We need a lid for the front of a crop-spraying drone, 2,000 a year. It stays out in sun, spray and hose water, and comes off for service. Positions count from the drone's middle, y forward, z from the arm axes. An electronics bay has a rim 216 x 153 mm, from y 115 to 268 at z 45, with a 4 mm foam strip on it that must be squeezed to about 2.7 mm; leads inside rise to z 74. Five posts with M3 threads end at z 35: (±125.5, 122), (±125.5, 285) and (0, 372). A satellite antenna sits under the lid at (-56, 336), up to z 39. Arm sockets leave forward at x 0, 42 mm wide and up to z 22, and sideways through (±197, 333), 43 mm wide, up to z 21 and 10 degrees off square. Beams enter from behind at x ±125.5, up to z 15. The tank begins at y 97. The lid goes over the walls of a tray, which stand up to z 20: 282 mm wide from y 105, then out to x ±195 beside the side sockets, 30.5 mm before and behind their axes, and 112 mm wide at the tip, y 401.

The satellite antenna rules out metal, and the sun calls for a weatherproof plastic, so the cover is moulded in ASA with a 2.4 mm wall.

The roof is flat at z 92, which clears the leads, and falls in facets toward nose and sides. Notches for sockets and beams are open at the lower edge, so the cover lifts straight off and the tool needs no slides there. The nose notch ends at z 23, 1 mm higher than the side notches, because the nose socket reaches z 22. A notch that ended at z 22 too would let the front wall land on that socket and keep the wells off their posts; z 23 gives the 1 mm that the side sockets have.

A lip inside follows the bay's rim and ends at z 47.7. Five wells carry the screws down to the posts and rest on them. That hard stop sets the foam at 2.7 mm, so the screws need only be snug. At 0.2 N m an M3 head presses on the ASA with about 330 N, or 22 MPa on 15 mm²; 1 N m would make that 109 MPa and crush it. All the wells lie outside the lip, so water that runs down a screw can't enter the bay.

The part in FreeCAD (millimetres):

```python
"""Front cover."""

import math

import FreeCAD as App
import Part
from FreeCAD import Vector

ROTOR_CIRCLE = 860  # radius of the regular hexagon of motors
SWEEP = 10  # side arms, away from the cross axis
FRONT_ARM = 519  # fold pivot to motor
DRAFT, LEAST_DRAFT = 1.0, 0.6
ARMS = [
    ("front right", 30, SWEEP, FRONT_ARM),
    ("front left", 150, 180 - SWEEP, FRONT_ARM),
]
FLOOR_TOP = -25
FLANK = 30.5  # side arm's axis to the outside of the tray's walls beside its socket
WAIST_X, TIP_HALF = 121, 56
SWING_HALF = 25.5  # room for the nose or tail arm as it folds down
WING_X = 197
CROSS_WALL = 268
BAY_HALF, BAY_START, BAY_TOP = 108, 115, 45  # splash-proof avionics bay
GASKET_SET = 2.7
LIP_T = 3.2
COVER_HALF, COVER_START, COVER_TIP, COVER_EDGE, COVER_WALL = 144, 99, 405, -23, 2.4
COVER_CORNER = 8
FRONT_ROOF, FRONT_EAVE, FRONT_PITCH, NOSE_PITCH = 92, 28, 30, 21
BEAM_X = 125.5
BEAM_W = 25
BEAM_H = 40
BEAM_TOP = FLOOR_TOP + BEAM_H
COVER_POSTS, POST_Z = [(s * BEAM_X, y) for s in (1, -1) for y in (122, 285)] + [(0, 372)], 35
SOCKET_HALF, SOCKET_BACK = 21, -22  # the nose socket lies with its back up, and so stands higher than the side ones


def sin(degrees):
    return math.sin(math.radians(degrees))


def cos(degrees):
    return math.cos(math.radians(degrees))


def tan(degrees):
    return math.tan(math.radians(degrees))


def outline(points, z, radius=0, by=0):
    """A closed wire at height z, moved inward; rounded corners keep their centres."""
    corners = [Vector(x, y, z) for x, y in inset(points, by)]
    if not radius:
        return Part.makePolygon(corners + corners[:1])
    arcs = []
    for before, corner, after in zip(corners[-1:] + corners, corners, corners[1:] + corners[:1]):
        turn = 1 if (corner - before).cross(after - corner).z > 0 else -1
        r = radius - turn * by
        a, b = (before - corner).normalize(), (after - corner).normalize()
        half = a.getAngle(b) / 2
        reach = r / math.tan(half)
        middle = corner + (a + b).normalize() * (r / math.sin(half) - r)
        arcs.append((corner + a * reach, middle, corner + b * reach))
    edges = []
    for arc, following in zip(arcs, arcs[1:] + arcs[:1]):
        edges.append(Part.Arc(*arc).toShape())
        edges.append(Part.LineSegment(arc[2], following[0]).toShape())
    return Part.Wire(edges)


def oblong(x0, x1, y0, y1):
    return [(x0, y0), (x1, y0), (x1, y1), (x0, y1)]


def both_sides(half):
    return [*half, *((-x, y) for x, y in reversed(half))]


def inset(points, by):
    """An anticlockwise polygon with every side moved inward."""
    moved = []
    for before, corner, after in zip(points[-1:] + points, points, points[1:] + points[:1]):
        a, b = (Vector(p[1] - q[1], q[0] - p[0], 0).normalize() for p, q in ((before, corner), (corner, after)))
        point = Vector(corner[0], corner[1], 0) + (a + b) * (by / (1 + a.dot(b)))
        moved.append((point.x, point.y))
    return moved


def pad(points, start, end, draft, radius=0):
    """A solid from start to end that narrows toward the end."""
    lean = abs(end - start) * tan(draft)
    return Part.makeLoft([outline(points, start, radius), outline(points, end, radius, lean)], True, True)


def pegs(places, start, end, d, draft=0):
    """Round bosses, or holes, of diameter d at the start."""
    length, solids = end - start, []
    for x, y in places:
        foot = Vector(x, y, start)
        if draft:
            solids.append(Part.makeCone(d / 2, d / 2 - length * tan(draft), length, foot))
        else:
            solids.append(Part.makeCylinder(d / 2, length, foot))
    return solids


MOTORS = [
    App.Placement(Vector(ROTOR_CIRCLE * cos(a[1]), ROTOR_CIRCLE * sin(a[1]), 0), App.Rotation(Vector(0, 0, 1), a[2]))
    for a in ARMS
]
LEVELS = [m * App.Placement(Vector(-a[3], 0, 0), App.Rotation()) for m, a in zip(MOTORS, ARMS)]


def side_y(x):
    """The axis of a side arm, seen from above."""
    return ROTOR_CIRCLE * sin(30) - (ROTOR_CIRCLE * cos(30) - abs(x)) * tan(SWEEP)


def ring_wall(points, start, end, thick):
    """A closed wall inside the polygon, drafted on both faces from the start."""
    lean = abs(end - start) * tan(LEAST_DRAFT)
    return pad(points, start, end, LEAST_DRAFT).cut(pad(inset(points, thick - lean), end, start, LEAST_DRAFT))


def box_points(half, y0, y1):
    return both_sides([(half, y0), (half, y1)])


AVIONICS_BAY = box_points(BAY_HALF, BAY_START, CROSS_WALL)


def cover_rim():
    def beside(x, side):
        return (x, side_y(x) + side * (FLANK + 3.2))

    wing = [beside(COVER_HALF, -1), beside(WING_X + 4.5, -1), beside(WING_X + 1, 1)]
    return both_sides([(COVER_HALF, COVER_START), *wing, beside(WAIST_X + 1, 1), (TIP_HALF + 1, COVER_TIP)])


def roof(x, y, z, heading, slope):
    """A plane through the point that falls by slope toward the heading."""
    normal = Vector(sin(slope) * cos(heading), sin(slope) * sin(heading), cos(slope))
    return App.Placement(Vector(x, y, z), App.Rotation(Vector(0, 0, 1), normal))


def cover_body(wall=0.0):
    """The outside of a cover or, with a wall, the room under it."""
    body = pad(inset(cover_rim(), wall), COVER_EDGE, FRONT_ROOF - wall, LEAST_DRAFT, COVER_CORNER - wall)
    facets = [roof(0, COVER_TIP, FRONT_EAVE + 4, 90, NOSE_PITCH)]
    facets += [roof(s * (WING_X + 4.5), 0, FRONT_EAVE, 90 - 90 * s, FRONT_PITCH) for s in (1, -1)]
    facets += [roof(s * 150, 372, FRONT_EAVE + 5, 90 - 35 * s, 26) for s in (1, -1)]
    for facet in facets:
        above = Part.makeBox(2000, 2000, 1000, Vector(-1000, -1000, -wall))
        body = body.cut(above.transformed(facet.toMatrix()))
    return body


def cover_notches():
    """Open at the lower edge: for the beams and the sockets."""
    low = COVER_EDGE - 1
    notches = []
    for s in (1, -1):
        beam = oblong(s * BEAM_X - BEAM_W / 2 - 2, s * BEAM_X + BEAM_W / 2 + 2, COVER_START - 3, COVER_START + 6)
        notches.append(pad(beam, low, BEAM_TOP + 1, DRAFT))
    nose = oblong(-SWING_HALF - 0.5, SWING_HALF + 0.5, COVER_TIP - 8, COVER_TIP + 3)
    notches.append(pad(nose, low, 1 - SOCKET_BACK, DRAFT, 2))
    for level in LEVELS:
        gap = pad(oblong(-42, -20, -24, 24), low, SOCKET_HALF + 1, DRAFT)
        notches.append(gap.transformed(level.toMatrix()))
    return notches


SEAL_LINE = inset(AVIONICS_BAY, 1.75)

within = cover_body(COVER_WALL / 2)
lip = ring_wall(inset(SEAL_LINE, -LIP_T / 2), FRONT_ROOF, BAY_TOP + GASKET_SET, LIP_T).common(within)

cover = cover_body().cut(cover_body(COVER_WALL))
for notch in cover_notches():
    cover = cover.cut(notch)
cover = cover.fuse(lip)

# Wells that take the screws down to the posts, all outside the gasket
for well in pegs(COVER_POSTS, POST_Z, FRONT_ROOF, 11.6, -LEAST_DRAFT):
    cover = cover.fuse(well.common(within))
for hole in pegs(COVER_POSTS, POST_Z + 2, FRONT_ROOF + 1, 8, -LEAST_DRAFT):
    cover = cover.cut(hole)
for hole in pegs(COVER_POSTS, POST_Z, POST_Z + 2, 3.6):
    cover = cover.cut(hole)

result = cover.removeSplitter()
Part.show(result)
```
